This is the leading guard of a pool cleaner. It meets the pool wall before the 430 mm disc below does, and must not mark it. The worst push is 75 N.

Datum: the disc's vertical axis at floor level; y points the way it travels, z up, x across. The body's neck leans toward +y at 45° from y 0, z 1. Measured along it, a shoulder 49.4 mm across ends at 318 mm. From 321 mm upward comes a screwed nut with ribs 42.5 mm across, which you may let clamp you and which you should keep from unscrewing. The neck's thread, which you must pass over, is 37.4 mm across and has a pitch of 4 mm.

Each flank, at x ±19.7, is 3 mm thick and has a 7.1 mm hole at y 116, z 143. Lower down, a lug 22 mm wide stands on the underside of the body's tube, out to 42 mm from its axis. Its outer face runs from 96 to 118 mm along the tube, and its lower end slopes from there to meet the tube at 74 mm. In the lug a 5 mm cross pin sits at y 100.4, z 54.7, in a slot 6.4 mm wide that opens upward along the tube and out of its underside, forward and down. Under the neck, from 256 to 314 mm, two ears reach 52 mm from the axis. The guard must pass between them, where the gap is 12 mm at its narrowest.

Chlorinated water and sun. No loose fasteners. Volume: 30,000 a year.

One moulding in hard TPU gives a face that will not scratch tile, and snaps stiff enough to hold. A bow 151 mm wide reaches y 247, which is 32 mm ahead of the disc's edge.

A central spine carries it. The web is 6 mm thick, with a strap 3.5 mm thick along its leading face. A 2.5 mm slot behind the strap lets it give before the web takes the load.

It holds at four places without screws. A collar 50 mm across slips over the neck, and the nut clamps its inner flange. The collar's bore starts at 42 mm, so it bites the nut's 42.5 mm ribs over their last 1.3 turns, and stops the nut from loosening. At the foot a hook with a 4 mm mouth snaps over the 5 mm pin. On each side a stub ends in a split peg, 6.9 mm thick with an 8.4 mm barb, that snaps through the flank's hole. Bow and stubs are cored from below.

CAD program (CadQuery, mm):

```python
"""Bumper.

s runs up the axis of the body's tube, which ends in the neck; t is square to it, up and rearward.
The backs of the tube and of the spine face forward and down, toward the pool wall.
"""

import cadquery as cq
from math import cos, radians, sin, tan

LEAN = 45                           # of the tube above the floor
AXIS_Z = 1                          # where its axis meets the disc's
WALL = 3
DRAFT = 1
SIDE_LEAN = 0.8                     # the flanks close in toward the front face
HALF_WIDTH = 20
LUG_T = -42
LUG_S = (96, 118)
HOOK_AT, HOOK_D, HOOK_MOUTH, HOOK_HALF = (109, -33), 5, 4, 7    # the spine's foot snaps onto a pin in the lug
WEB_HALF, STRAP_HALF = 3, 4
SPINE_BACK = [(95, 16.5, 2.5), (176, 48, 180), (252, 128, 200), (276, 220, 6)]
SPINE_FRONT = [(237, 200), (229, 142, 120), (172, 75, 130), (128, 58, 30)]
STRAP, SPRING_SLOT = 3.5, 2.5       # the strap along the spine's back, and the slot that lets it give
SLOT_SPANS = [(138, 270, 15, 127), (250, 285, 153, 219)]     # from and to, in y and in z
BOW_Z = 138.5                       # its underside
BOW_ROWS = [                        # inner edge, outer edge, height
    ((0, 209), (0, 247), 7.5), ((15, 202.5), (23, 234.5), 7), ((30, 189), (44, 211), 6.5), ((43, 168), (61, 181), 7),
    ((51.5, 146), (69.5, 150), 8), ((55.5, 124), (74, 124), 10), ((57.5, 107), (75.5, 106), 9), ((62.5, 96), (75.5, 96), 7), ((67, 91), (73.5, 91), 4.5)]
HUB_BLOCK_HALF, HUB_Y, HUB_Z = 9, (205, 243), (130, 148.5)
STUB_AT, STUB_D, STUB_FLANGE_D = (116, 143), 17, 19.5
STUB_END = 58
PEG_D, PEG_BARB, PEG_NOSE, PEG_SLIT = 7, 0.7, 2.4, 1.8      # each stub's split peg snaps through a hole in the flank
SHOE_HALF, SHOE_THICK = 8.5, 5      # the spine's foot flares onto the lug
COLLAR_R, COLLAR_BORE_R, COLLAR_TOP = 25, 21, 335
COLLAR_FLARE, COLLAR_FLANGE_R = 0.7, 19.6   # its bore widens upward from an inner flange
SHOULDER_TOP = 318
NUT_BOTTOM = 321
UP_TUBE = cq.Vector(0, cos(radians(LEAN)), sin(radians(LEAN)))
ACROSS = cq.Vector(1, 0, 0)
AXIS = cq.Plane((0, 0, AXIS_Z), xDir=ACROSS * -1, normal=UP_TUBE.cross(ACROSS))     # x is the radius, y is s
FLANK = cq.Plane((0, 0, AXIS_Z), xDir=UP_TUBE, normal=ACROSS)      # x is s, y is t


def on_tube(s, t):
    return FLANK.toWorldCoords((s, t, 0))


def slope(angle):
    return tan(radians(angle))


def outline(corners, plane="XY", offset=0):
    """A wire of lines through the corners and arcs that round them; a radius that doesn't fit shrinks."""
    points, count = [cq.Vector(c[0], c[1]) for c in corners], len(corners)
    sides = [points[(k + 1) % count] - points[k] for k in range(count)]
    turns = [sides[k - 1].getAngle(sides[k]) for k in range(count)]
    wanted = [c[2] * tan(turn / 2) if len(c) > 2 else 0 for c, turn in zip(corners, turns)]
    fits = [min(1, 0.98 * sides[k].Length / (wanted[k] + wanted[(k + 1) % count] + 1e-9)) for k in range(count)]
    ends = []
    for k, point in enumerate(points):
        back = wanted[k] * min(fits[k - 1], fits[k])
        ends.append((point - sides[k - 1].normalized() * back, point + sides[k].normalized() * back))
    wire = cq.Workplane(plane).workplane(offset=offset).moveTo(ends[0][1].x, ends[0][1].y)
    for start, end in ends[1:] + ends[:1]:
        wire = wire.lineTo(start.x, start.y)
        if (end - start).Length > 1e-6:
            wire = wire.tangentArcPoint(end, relative=False)
    return wire.close()


def prism(corners, plane, start, end, draft=DRAFT):
    """The outline at start along the plane's normal, drawn to end; it narrows on the way by the draft."""
    return outline(corners, plane, start).extrude(end - start, taper=draft)


def box(u0, u1, v0, v1, radius=0):
    return [(u0, v0, radius), (u1, v0, radius), (u1, v1, radius), (u0, v1, radius)]


def bow(inset=0):
    """The right arm of the bow, highest near its inner edge; with an inset, its coring."""
    inner_edge = cq.Edge.makeSpline([cq.Vector(*inner, high) for inner, _, high in BOW_ROWS])
    outer_edge = cq.Edge.makeSpline([cq.Vector(*outer, 0) for _, outer, _ in BOW_ROWS])
    sections = []
    for k in range(2, 13) if inset else range(21):
        inner, outer = inner_edge.positionAt(k / 20), outer_edge.positionAt(k / 20)
        high, way = inner.z - inset, cq.Vector(outer.x - inner.x, outer.y - inner.y, 0)
        wide, low = way.Length - inset, -1 if inset else 0
        plane = cq.Plane((inner.x, inner.y, BOW_Z), xDir=way, normal=way.cross(cq.Vector(0, 0, 1)))
        sections.append(outline([(inset, low), (wide, low), (wide - 0.3, high * 0.5, high * 0.35), ((wide + inset) / 2, high, wide * 0.8), (inset + 0.4, high, high * 0.3)], plane).val())
    return cq.Solid.makeLoft(sections)


def spine_back(inset, start=0):
    """The spine's back, moved in by so much, and closed well in front of it."""
    back = outline([(60, 3.5)] + SPINE_BACK[1:-1] + [(286, 258), (60, 258)], "YZ", start)
    return back.offset2D(-inset, "intersection").extrude(STRAP_HALF)


def stub_side():
    """One side of the right stub and its barbed peg, seen from above."""
    outer = HALF_WIDTH - FLANK.toLocalCoords(cq.Vector(0, *STUB_AT)).y * slope(SIDE_LEAN) + 0.1
    inner, barb = outer - WALL - 0.15, PEG_D + 2 * PEG_BARB
    steps = [(inner - PEG_NOSE, PEG_D - 1.4), (inner - 0.6, barb), (inner, barb), (inner, PEG_D - 0.1), (outer, PEG_D - 0.1),
             (outer, STUB_FLANGE_D), (HALF_WIDTH + 2.5, STUB_FLANGE_D - 0.3), (HALF_WIDTH + 4.5, STUB_D), (STUB_END, STUB_D - 2), (STUB_END + 9, 7)]
    return [(x, STUB_AT[0] + d / 2) for x, d in steps]


def peg_slit():
    """It widens both ways from the peg's axis."""
    (y, z), tip = STUB_AT, stub_side()[0][0]
    slit = box(tip - 1, tip + PEG_NOSE + WALL - 0.3, y - PEG_SLIT / 2, y + PEG_SLIT / 2)
    return [prism(slit, "XY", z + way * PEG_D, z, 0.6) for way in (1, -1)]


def stub_coring():
    """The channel under the stub, which steps down into the bow."""
    (y, z), cores = STUB_AT, []
    for half, roof, start, end in ((STUB_D / 2 - 4.5, z + 4, HALF_WIDTH + 4, STUB_END - 3), (STUB_D / 2 - 5.2, z + 1, STUB_END - 5, STUB_END + 11)):
        core = prism([(y - half - 0.3, z - 12), (y + half + 0.3, z - 12), (y + half, roof, half), (y - half, roof, half)], "YZ", start, end, 0)
        cores.append(core.intersect(prism(box(start - 0.01, end + 0.01, y - 10, y + 10), "XY", z - 12, z + 10)))
    return cores


def spine_hook():
    """It slides down into the lug's slot, and snaps onto the pin."""
    (s, t), mouth = HOOK_AT, HOOK_MOUTH / 2
    tip, top = s - HOOK_HALF, t + HOOK_HALF
    hook = prism([(tip, LUG_T - 2), (LUG_S[1] + 2, LUG_T - 2), (LUG_S[1] + 2, top), (tip, top, 1.5), (tip, t + mouth + 1.2), (s - 3, t + mouth), (s, t + mouth),
                  (s, t - mouth), (s - 3, t - mouth), (tip, t - mouth - 1.2)], FLANK, 0, WEB_HALF, 2)
    pin_r = (HOOK_D + 0.1) / 2
    return hook.cut(cq.Solid.makeCone(pin_r, pin_r + WEB_HALF * slope(2), WEB_HALF, on_tube(s, t), ACROSS))


def spine_shoe():
    """A saddle on the lug's top and back, which blends into the web."""
    top, back, (low, _) = LUG_S[1] + 0.3, LUG_T - 0.3, LUG_S
    sections = []
    for x, thick, gap in ((0, SHOE_THICK + 3, 0.05), (SHOE_HALF, SHOE_THICK - 3, 0.3)):
        sections.append(outline([(top + gap, -HALF_WIDTH - 2.5 - gap), (top + gap, back - gap), (low + 1 + 20 * gap, back - gap), (low + 1 + 20 * gap, back - thick / 2 - 0.5),
                                 (top + thick, back - thick, thick), (top + thick / 2 + 0.5, -HALF_WIDTH - 2.5 - gap)], FLANK, x).val())
    return cq.Solid.makeLoft(sections, True)


def gusset(root, root_z, tip, tip_z):
    return cq.Solid.makeLoft([outline(root, "XY", root_z).val(), outline(tip, "XY", tip_z).val()])


def bumper_half():
    side = lambda s, t: (on_tube(s, t).y, on_tube(s, t).z)
    lug_top, lug_back = LUG_S[1] + 0.3, LUG_T - 0.3
    fork = [(113, 66, 6), side(lug_top, -HALF_WIDTH - 2), side(lug_top, lug_back), (*side(LUG_S[0] - 1, lug_back), 4)]
    head = [(272, 231, 4), side(COLLAR_TOP + 1, -COLLAR_R - 1), side(COLLAR_TOP - 4, -COLLAR_R + 2), side(SHOULDER_TOP + 1, -COLLAR_R + 2), side(SHOULDER_TOP + 0.5, -COLLAR_R - 1)]
    spine, (y, z) = SPINE_BACK + head + SPINE_FRONT + fork, STUB_AT
    lower_span, upper_span = [prism(box(*span), "YZ", 0, STRAP_HALF, 0) for span in SLOT_SPANS]
    slots = spine_back(STRAP).cut(spine_back(STRAP + SPRING_SLOT)).intersect(lower_span.union(upper_span))

    # The spine: a strap on the back of a web, which forks over the lug
    half = (
        prism(spine, "YZ", 0, STRAP_HALF, 2)
        .cut(spine_back(STRAP + 1, WEB_HALF))
        .cut(slots)
        .union(spine_shoe())
        .union(spine_hook())
    )

    # The hub, with a gusset above and below it
    (front, back), (low, high), wide = HUB_Y, HUB_Z, HUB_BLOCK_HALF
    hub = prism([(0, low), (wide - 0.4, low + 0.2), (wide, BOW_Z), (wide, high - 0.3), (0, high)], "XZ", -front, -back, 0)
    hub = hub.intersect(prism([(0, front), (wide + 1, front), (wide + 1, back - 9), (0, back)], "XY", low, high, 0))
    half = (
        half.union(hub)
        .union(gusset([(0, 228), (wide - 1, 229), (wide - 1, 232), (0, 242)], high - 1,
                      [(0, 237), (2, 238), (2, 240), (0, 241)], high + 18))
        .union(gusset([(0, 216), (wide - 2, 223), (wide - 2, 226), (0, 236)], low + 1,
                      [(0, 217), (2, 218), (2, 220), (0, 221)], low - 16))
        .union(bow())
    )
    profile = stub_side()
    stub = outline(profile + [(profile[-1][0], y), (profile[0][0], y)], "XY", z).revolve(360, (0, y, 0), (1, y, 0))
    half = half.union(stub)

    # Cored from below
    for core in [bow(WALL), *stub_coring(), *peg_slit()]:
        half = half.cut(core)
    return half


bumper = bumper_half().mirror("YZ", union=True)

# The collar grips the nut's ribs on their last 1.3 turns, and the nut squeezes its inner flange
collar = outline([(COLLAR_FLANGE_R, SHOULDER_TOP), (COLLAR_R, SHOULDER_TOP + 0.3), (COLLAR_R, COLLAR_TOP, 2.5), (COLLAR_BORE_R + COLLAR_FLARE, COLLAR_TOP),
                  (COLLAR_BORE_R, NUT_BOTTOM + 0.3), (COLLAR_FLANGE_R + 0.05, NUT_BOTTOM + 0.3)], AXIS).revolve(360, (0, 0, 0), (0, 1, 0))
bumper = bumper.union(collar)
bumper = bumper.cut(prism(box(-2, 2, HUB_Z[0] + 4, HUB_Z[1] - 4, 0.6), "XZ", -HUB_Y[0], -HUB_Y[0] - 32, 0.6))

result = bumper
```
